Two actuator cages of a microdrone sit side by side, their centrelines 15 mm apart. This part ties their bottom plates together and stands the robot on the bench. Two per robot, 40 a year.

Each plate is 0.16 mm thick. Where you cross it, 4.9 mm along the cage from its middle, it has a notch in both edges, 0.2 mm wide along the cage, leaving 1.9 mm of plate between the notches, centred on the cage. The wings hang 0.8 mm below the plates' underside and must stay off the bench.

The worst handling case is one cage held in tweezers while the other, 285 mg with its sensor package, hangs from this part alone. Sag should stay under 0.1 mm, or the wings go out of line. The whole robot, without its sensor packages, is to weigh under 400 mg.

Sag decides the material. 285 mg at 15 mm is 0.042 N·mm. On a beam 0.16 mm thick and 0.4 mm deep, standing on edge, that sags 0.05 mm in 7075 and about ten times as much in phenolic. The stress is only 10 MPa. But the cage's weight hangs 4.9 mm to one side of the beam, and twists it enough to let the cage's middle down another 0.09 mm, and the far wing's pivot, 11.9 mm from the beam, another 0.22 mm. Such a beam therefore sags 0.14 mm at the cage's middle and 0.27 mm at that wing, 0.17 mm too much. So this part's beam is 0.9 mm deep, which brings bending and twist together down to 0.09 mm at the wing, and the bending stress to 2 MPa. The extra depth takes 8 mg of the robot's 400, 4 mg for each part. It is laser cut from 0.16 mm sheet, which fits the 0.2 mm notches, and anodised.

The beam is 17.9 mm long. At each cage two claws, 0.45 mm wide and 0.3 mm deep, reach up through the notches. They stand 2.0 mm apart over 1.9 mm of plate, which leaves room for glue and for the 0.05 mm corner radii, so the plate seats flat on the beam.

A leg 0.55 mm wide stands under the centreline of each cage. It reaches 1.99 mm below the plate and keeps the wings 1.2 mm off the bench, and the beam 1.09 mm.

CAD program (CadQuery, mm):

```python
"""Leg strut, drawn upside down: y = 0 is the plates' underside, and the legs point to +Y."""

import cadquery as cq

SHEET = 0.16  # cages, struts, caps, connectors and crank arms
TAB_R = 0.08  # lead-in on the corners of tabs
BEAM_R = 0.05  # inside corners as the laser leaves them
SPACING = 15
AXIS_Z = 4.9  # of the actuators, above the floor
CAGE_HEIGHT = 5.5
STRUT_SEAT = 2.9
STRUT_HEIGHT = 0.9  # against twist, since the cages hang to one side of the beam
SEAT_WIDTH, CLAW_DEPTH = 1.9, 0.3  # a plate's width between the notches for a strut's claws
LEG_WIDTH = 0.55
DECK_Z = CAGE_HEIGHT / 2 + SHEET  # the plates' outer faces

beam = cq.Workplane("XY", origin=(0, -CLAW_DEPTH, 0)).box(
    SPACING + STRUT_SEAT, CLAW_DEPTH + STRUT_HEIGHT, SHEET, centered=(True, False, False)
)
legs = (
    cq.Workplane("XY")
    .rarray(SPACING, 1, 2, 1)
    .box(LEG_WIDTH, AXIS_Z - DECK_Z, SHEET, centered=(True, False, False))
)
gap = (
    cq.Workplane("XY", origin=(0, -CLAW_DEPTH, 0))
    .rect(SPACING - STRUT_SEAT, 2 * CLAW_DEPTH)
    .extrude(SHEET)
)
seats = (
    cq.Workplane("XY", origin=(0, -CLAW_DEPTH, 0))
    .rarray(SPACING, 1, 2, 1)
    .rect(SEAT_WIDTH + 2 * BEAM_R, 2 * CLAW_DEPTH)
    .extrude(SHEET)
)
strut = beam.union(legs).cut(gap).cut(seats)

# inside corners: along the underside, and where the legs meet the beam
inside_x = (SPACING + STRUT_SEAT) / 2 - TAB_R
strut = (
    strut.edges("|Z")
    .edges(
        cq.selectors.BoxSelector(
            (-inside_x, -TAB_R, -SHEET), (inside_x, STRUT_HEIGHT + TAB_R, 2 * SHEET)
        )
    )
    .fillet(BEAM_R)
)

# corners of the beam's ends, the claws and the legs
strut = strut.edges("|Z").edges("<X or >X or <Y or >Y").fillet(TAB_R)

result = strut
```
